A magnet rotor needs a plate at each end of its core to close off the magnets and to give metal for balancing.

- Shaft seat: 32.05 mm, ±0.008, steel.
- Core: 62 mm across, with magnets 4 mm thick bonded round it, north and south in turn.
- A glass bandage 0.3 mm thick is wound over the magnets and must bond to both plates over at least 3 mm.
- The whole turns in a 72 mm stator bore.
- Axial room: 5 mm in front and up to 6 mm behind. A shaft shoulder 38 mm across stops the front plate, and the core stops against that plate, so its thickness sets the magnets' place in the stator.
- 3,000 rpm, up to about 120 °C; the rotor weighs about 2.8 kg.
- Balancing only removes metal, from the plates alone.
- 6,000 a year.

The plate covers the ends of magnets of opposite polarity, so steel would short part of their flux. Aluminium 6061-T6 doesn't, and it drills easily. A hole 6 mm across and 3 mm deep at a radius of 25 mm removes 0.23 g, a correction of about 6 g mm.

The outside is 70 mm, flush with the magnets, so the bandage runs on without a step. The 5 mm thickness gives it a 4 mm lap, 3.5 mm of it on the full diameter, and leaves depth for drilling. Both bore and rim have 0.5 mm chamfers, the bore's as a lead for pressing on.

It is turned from tube. The 32 mm bore, held to ±0.008 mm, is 0.05 mm tight when cold, and 0.034 mm in the loosest pair, but aluminium gives up about 0.036 mm of that at 120 °C. The loosest pair then just lets go, and the bandage's bond has to hold the plate.

The part in CadQuery (millimetres):

```python
"""Rotor end plate."""

import cadquery as cq

LEAD_IN = 0.5
MAGNET_T = 4
CORE_D = 62
CORE_BORE = 32
MAGNET_D = CORE_D + 2 * MAGNET_T
END_PLATE_T = 5

plate = (
    cq.Workplane("XY")
    .circle(MAGNET_D / 2)
    .circle(CORE_BORE / 2)
    .extrude(END_PLATE_T)
    .faces("<Z or >Z")
    .edges()
    .chamfer(LEAD_IN)
)

result = plate
```
